The handle of a pool cleaner is made of two shells. A dark trim is to cover the outer side of each arm and corner, hiding the joint and a gate mark at (195, 260).

Datum: x from the machine's centre, y from the pivot axis along the handle, z from the joint.
- The arm's outer edge runs through (215, 19), (239, 87), (239, 185), (231, 254), (163, 260) and (87, 250). Its half thickness there is 14, 19, 30, 34, 34 and 31, with rounded flanks.
- A raised drop-shaped pad shows through the trim. Seen along 45° in the x-y plane and measured at x 240, its radius is 7.2 at y 68 and 20.7 at y 220. The joint runs down its middle.
- Two 2.9 screws come from inside along the same 45°. Their seats in the handle face outward at (160, 250) and (226, 235), z 0. Holes 7 across in the arm's outer side, in line with the screws, lead in to them.
- Sun, chlorinated water, wet hands.
- 40,000 a year.

This is a skin, so it follows the arm at a gap of 0.2 and is only 1.7 thick. It wraps round to nine tenths of the arm's half thickness above and below, enough to hide the joint beyond the pad. On the pad the joint stays in sight through the window for about 185, half the trim's length, so there the trim alone misses the brief. The window must stay, as the pad is to show and stands too proud for a skin over it. So an opaque outdoor label, cut to the pad's outline and stuck on it, must cover the joint. ASA stands the sun, and injection moulding gives the double curve.

The direction of the screws settles the tool. The arm faces outward at one end of the trim and backward at the other. A pull along 45° lies between the two, so both legs of the corner leave the mould without a slide, and the trim goes onto the handle the same way.

Two bosses, 6 across at their ends, reach in from the skin to the handle's seats and take the screws in 2.3 holes. No screw shows outside. But the bosses' walls are 1.85 thick on a skin of 1.7, and will draw shallow sinks in its face, so the mould's outer side needs a matt spark-eroded texture to mask them.

The window leaves 0.3 round the pad. Its narrow end is opened out with a 14 mm round, because the skin would otherwise run out to a feather edge there.

The part in FreeCAD (millimetres):

```python
"""Handle trim."""

import math
import FreeCAD as App
import Part
from FreeCAD import Vector

DRAFT = 0.6
TINY_PILOT = 2.3
TINY_BOSS = 6
HANDLE_DRAFT = 1.5
HANDLE = [(201, 3, 211.5, 3, 13, 3.2), (201, 22, 213.5, 19, 14.5, 3.2), (204, 42, 224, 36, 15, 3.2), (209, 62, 234, 57, 16.5, 3.4), (212, 84, 240, 82, 18.5, 3.7),
          (213, 126, 240, 134, 25, 4), (212, 158, 239, 186, 30.5, 4.2), (207, 178, 238, 232, 34, 4.2), (200, 189, 235, 257, 34.5, 3.9), (188, 195, 207, 261, 34.5, 3.5),
          (156, 200, 162, 260, 34, 3.3), (120, 203, 120, 256, 33, 3.2), (83, 204, 83, 250, 32.5, 3.2), (68, 205, 68, 246, 23.5, 3.2), (51, 206, 51, 241, 15, 3.2),
          (25, 206, 25, 241, 15, 3.2), (0, 206, 0, 241, 15, 3.2)]
TRIM_T, TRIM_GAP, TRIM_ROWS, TRIM_WRAP = 1.7, 0.2, (1.15, 11.8), 0.9
TRIM_PAD = ((68, 7.5), (220, 21))  # its window: place along the arm and radius at each end
TRIM_SCREWS, TRIM_BOSS, TRIM_SLANT = [(113, 203.5, 80), (186, 195, 70.5)], 14, 45  # mouth in the inner face, and how far off the trim lies
TRIM_TIP, TRIM_TIP_D = 60.4, 14  # a land blunts the window's narrow end, where the trim would run out to a feather edge
X = Vector(1, 0, 0)
Z = Vector(0, 0, 1)


def slope(degrees=DRAFT):
    return math.tan(math.radians(degrees))


def rod(d, start, end, at=Vector(0, 0, 0), along=Z, draft=0):
    """A pin, boss or hole that is d across at start and narrows by the draft toward end."""
    base, length = at + along * start, end - start
    if draft == 0:
        return Part.makeCylinder(d / 2, length, base, along)
    return Part.makeCone(d / 2, d / 2 - length * slope(draft), length, base, along)


def oval_point(inner, outer, height, over, up, draft):
    half = (outer - inner).Length / 2 - abs(height * up) * slope(draft)
    return (inner + outer) / 2 + (outer - inner).normalize() * (half * over) + Vector(0, 0, height * up)


def handle_row(at):
    """The handle's row at a place along it: the given rows are the poles of a smooth curve."""
    k = min(int(at), len(HANDLE) - 2)
    beyond = [[2 * a - b for a, b in zip(*pair)] for pair in (HANDLE[:2], HANDLE[:-3:-1])]
    t, poles = at - k, [beyond[0], *HANDLE, beyond[1]][k:k + 4]
    weights = ((1 - t) ** 3, 3 * t**3 - 6 * t * t + 4, 1 + 3 * t + 3 * t * t - 3 * t**3, t**3)
    return [sum(w * v for w, v in zip(weights, column)) / 6 for column in zip(*poles)]


def handle_places(first, last, count):
    """Evenly spaced places along the handle."""
    fine = [first + (last - first) * k / 4000 for k in range(4001)]
    rows = [handle_row(at) for at in fine]
    runs = [0]
    for a, b in zip(rows, rows[1:]):
        runs.append(runs[-1] + (math.dist(a[:2], b[:2]) + math.dist(a[2:4], b[2:4])))
    return [next((at for at, run in zip(fine, runs) if run >= runs[-1] * k / (count - 1)), fine[-1]) for k in range(count)]


def handle_station(at, depth):
    """Inner edge, outer edge, half thickness and fullness of the section there, depth inside the handle's surface."""
    row, a, b = handle_row(at), handle_row(max(at - 0.2, 0)), handle_row(min(at + 0.2, len(HANDLE) - 1))
    inner, outer = Vector(*row[:2]), Vector(*row[2:4])
    over, runs = (outer - inner).normalize(), [Vector(b[i] - a[i], b[i + 1] - a[i + 1]) for i in (0, 2)]
    square = [abs(over.cross(run).z) / run.Length for run in runs]
    rise = math.hypot(1, 2 * (b[4] - a[4]) / (runs[0] + runs[1]).Length)
    return inner + over * (depth / square[0]), outer - over * (depth / square[1]), row[4] - depth * rise, row[5]


def trim_window(grow):
    """The drop-shaped window in the trim, drawn the way the trim goes on."""
    (y0, r0), (y1, r1) = ((y, r + grow) for y, r in TRIM_PAD)
    s = (r1 - r0) / (y1 - y0)
    (a, b), (c, d) = ((Vector(0, y - r * s, -r * math.sqrt(1 - s * s)), Vector(0, y - r * s, r * math.sqrt(1 - s * s))) for y, r in ((y0, r0), (y1, r1)))
    edge = Part.Wire([Part.Arc(b, Vector(0, y0 - r0, 0), a).toShape(), Part.makeLine(a, c),
                      Part.Arc(c, Vector(0, y1 + r1, 0), d).toShape(), Part.makeLine(d, b)])
    way = Vector(1, slope(TRIM_SLANT), 0)
    return Part.Face(edge).translated(Vector(240, 0, 0) - way * 10).extrude(way * 20)


def trim_curve(at, depth, wrap=TRIM_WRAP, count=14):
    """Points round the handle's outer side, from its underside to its top."""
    inner, outer, half, full = handle_station(at, depth)
    widest = math.atan2(wrap, (1 - wrap**full) ** (1 / full))
    points = []
    for k in range(count + 1):
        turn = widest * (2 * k / count - 1)
        reach = (math.cos(turn) ** full + abs(math.sin(turn)) ** full) ** (-1 / full)
        points.append(oval_point(inner, outer, half, math.cos(turn) * reach, math.sin(turn) * reach, HANDLE_DRAFT))
    return points


def trim_spline(points):
    curve = Part.BSplineCurve()
    curve.interpolate(Points=points, Parameters=[float(k) for k in range(len(points))])
    return curve.toShape()


def trim_skin():
    sections = []
    for at in handle_places(*TRIM_ROWS, 37):
        inside, outside = trim_curve(at, -TRIM_GAP), trim_curve(at, -TRIM_GAP - TRIM_T)
        sections.append(Part.Wire([trim_spline(inside), Part.makeLine(inside[-1], outside[-1]), trim_spline(outside[::-1]), Part.makeLine(outside[0], inside[0])]))
    return Part.makeLoft(sections, True, False, False, 8)


def behind_trim():
    """The room from the middle of the trim's wall to the middle of the handle."""
    sections = []
    for at in handle_places(*TRIM_ROWS, 37):
        inner, outer = handle_station(at, 0)[:2]
        points, middle = trim_curve(at, -TRIM_GAP - TRIM_T / 2), (inner + outer) / 2
        sections.append(Part.Wire([trim_spline(points), Part.makeLine(points[-1], middle), Part.makeLine(middle, points[0])]))
    return Part.makeLoft(sections, True, False, False, 8)


def make_handle_trim():
    """Drawn with its screws along x."""
    trim = trim_skin().cut(trim_window(0))
    # the land's seam is turned into the window, so that its face stays whole
    tip = Vector(0, TRIM_TIP, 0)
    trim = trim.cut(rod(TRIM_TIP_D, 225, 245, tip, X).rotated(tip, X, -90))
    room = behind_trim()
    along = Vector(math.cos(math.radians(TRIM_SLANT)), math.sin(math.radians(TRIM_SLANT)), 0)
    for x, y, reach in TRIM_SCREWS:
        mouth = Vector(x, y, 0)
        trim = trim.fuse(rod(TINY_BOSS, reach - TRIM_BOSS, reach + 8, mouth, along, -DRAFT).common(room))
        trim = trim.cut(rod(TINY_PILOT, reach - TRIM_BOSS, reach - 1.5, mouth, along))
    return trim.removeSplitter().rotated(Vector(0, 0, 0), Z, -TRIM_SLANT)


result = make_handle_trim()
Part.show(result)
```
